Between neighbouring bays of an outdoor meter cabinet stands a divider that carries a rain gutter and a bus support, steadies the shelves that end against it, and holds the floor up against prying. With x from the gutter's centre line, y from the cabinet's bottom edge and z from the inside of its back, it meets 5 mm pegs on the back at x = 14, y = 54 and 410; the floor's top at y = 1.5; shelves at y = 362.5; the 28 mm gutter at z = 131, screwed at x = -4, y = 80 and 585; and the support, 20 x 142 mm, at z = 20, screwed at x = -8, y = 617 and 743. A neutral bar, 30 mm wide at y = 172 and z = 60 to 70, is laid in from the front, and live screw points end at z = 31 above the support's seat, needing 9.5 mm of air; 10,000 a year.

At 10,000 a year a blanking die pays, so the divider is die-cut from 1.5 mm galvanised steel and folded on the brake.

- **Section:** The front flange turns left, under the gutter, and three feet turn right. The feet stay in view from the front, so welding electrodes reach them straight on. Holes of 5.4 mm in two feet drop over the pegs.
- **Top:** Above y = 604 the web falls from 131 to 20 mm, so the live bars can cross. Their screw points then stand 31 - 20 = 11 mm from steel, against the 9.5 required.
- **Neutral notch:** It is 34 mm wide and open to the front, so the bar can be laid in, with 2 mm free at each side and behind.
- **Floor tab:** A tab 55 mm long lies on the floor for spot welds, which tie the floor to the back through the web.
- **Screws:** Pilot holes of 3.8 mm take tapping screws for gutter and support.

The model, in FreeCAD:

```python
"""Divider. About the gutter's centre line; low at the top, where it carries the buses"""

import FreeCAD as App
import Part
from FreeCAD import Vector

WIDTH = 1348
SHEET = 1.5
BEND = 2
FLANGE = 16
HALF = SHEET / 2
CORNER = BEND + SHEET
WALL_Y = 769
GAP = 6
PILOT = 3.8
PEG_HOLE = 5.4
DIVIDER_X, FOOT_X, FOOT_Y, FOOT_L = GAP / 2 + HALF, 14, (54, 410, 700), 36
GUTTER_W, GUTTER_H, GUTTER_SCREWS = 28, 131, [(-4, 80), (-4, 585), (5, 754)]  # only the first two go into the divider
FLOOR_TAB_H = (70, 125)
BREAKER_BRIDGE_H = 60
BAR_W = 30
BUS_Y = (650, 710)
NEUTRAL_Y = 172
NOTCH_W = BAR_W + 4
SUPPORT_X, SUPPORT_Y, SUPPORT_H, SUPPORT_SCREW_Y = -8, sum(BUS_Y) / 2, 20, 63


def fold(points, axis, start, end, t=SHEET, r=BEND):
    """Sheet with one square bend, through the corners of its centre line."""
    if axis == "y":
        first, corner, last = [Vector(x, start, z) for x, z in points]
        way = Vector(0, end - start, 0)
    else:
        first, corner, last = [Vector(x, y, start) for x, y in points]
        way = Vector(0, 0, end - start)
    a, b = (corner - first).normalize(), (last - corner).normalize()
    inward = b - a
    centre = corner + inward * (r + t / 2)
    middle = Vector(inward).normalize()

    inner = [first + b * (t / 2), centre - b * r, centre + a * r, last - a * (t / 2)]
    outer = [first - b * (t / 2), centre - b * (r + t), centre + a * (r + t), last + a * (t / 2)]
    outline = [
        Part.LineSegment(inner[0], inner[1]),
        Part.Arc(inner[1], centre - middle * r, inner[2]),
        Part.LineSegment(inner[2], inner[3]),
        Part.LineSegment(inner[3], outer[3]),
        Part.LineSegment(outer[3], outer[2]),
        Part.Arc(outer[2], centre - middle * (r + t), outer[1]),
        Part.LineSegment(outer[1], outer[0]),
        Part.LineSegment(outer[0], inner[0]),
    ]
    return Part.Face(Part.Wire([edge.toShape() for edge in outline])).extrude(way)


def holes(d, places):
    """Cutters along z."""
    return [Part.makeCylinder(d / 2, 2 * WIDTH, Vector(x, y, -WIDTH)) for x, y in places]


def window(size, place, r=0):
    """A cutter along x, centred on a place in y and z."""
    (w, h), (y, z) = size, place
    box = Part.makeBox(2 * WIDTH, w, h, Vector(-WIDTH, y - w / 2, z - h / 2))
    return box.makeFillet(r, [e for e in box.Edges if e.Length > WIDTH]) if r else box


step, foot, root = SUPPORT_Y - 76, FOOT_X + 8, SHEET + CORNER + 0.5

divider = fold([(DIVIDER_X, CORNER + 1), (DIVIDER_X, GUTTER_H - HALF), (-GUTTER_W / 2 + 1, GUTTER_H - HALF)], "y", SHEET, step)
support = fold([(DIVIDER_X, CORNER + 1), (DIVIDER_X, SUPPORT_H - HALF), (SUPPORT_X - 10, SUPPORT_H - HALF)], "y", step, WALL_Y)
divider = divider.fuse(support).cut(window((3, 20), (step + 1.5, SUPPORT_H + 5)))

feet = [
    fold([(foot, HALF), (DIVIDER_X, HALF), (DIVIDER_X, CORNER + 1)], "y", y - FOOT_L / 2, y + FOOT_L / 2)
    for y in FOOT_Y
]
divider = divider.multiFuse(feet)

divider = divider.cut(window((2 * root, FLOOR_TAB_H[1] - FLOOR_TAB_H[0] + 20), (0, sum(FLOOR_TAB_H) / 2)))
tab = fold([(DIVIDER_X, root), (DIVIDER_X, SHEET + HALF), (DIVIDER_X + FLANGE, SHEET + HALF)], "z", *FLOOR_TAB_H)  # the floor hangs on this tab
divider = divider.fuse(tab)

cutters = [window((NOTCH_W, 2 * (GUTTER_H - BREAKER_BRIDGE_H + 2)), (NEUTRAL_Y, GUTTER_H), 2)]
cutters += holes(PEG_HOLE, [(FOOT_X, y) for y in FOOT_Y[:2]])
cutters += holes(PILOT, GUTTER_SCREWS[:2] + [(SUPPORT_X, SUPPORT_Y + y) for y in (-SUPPORT_SCREW_Y, SUPPORT_SCREW_Y)])
divider = divider.cut(cutters)

result = divider.removeSplitter()
Part.show(result)
```
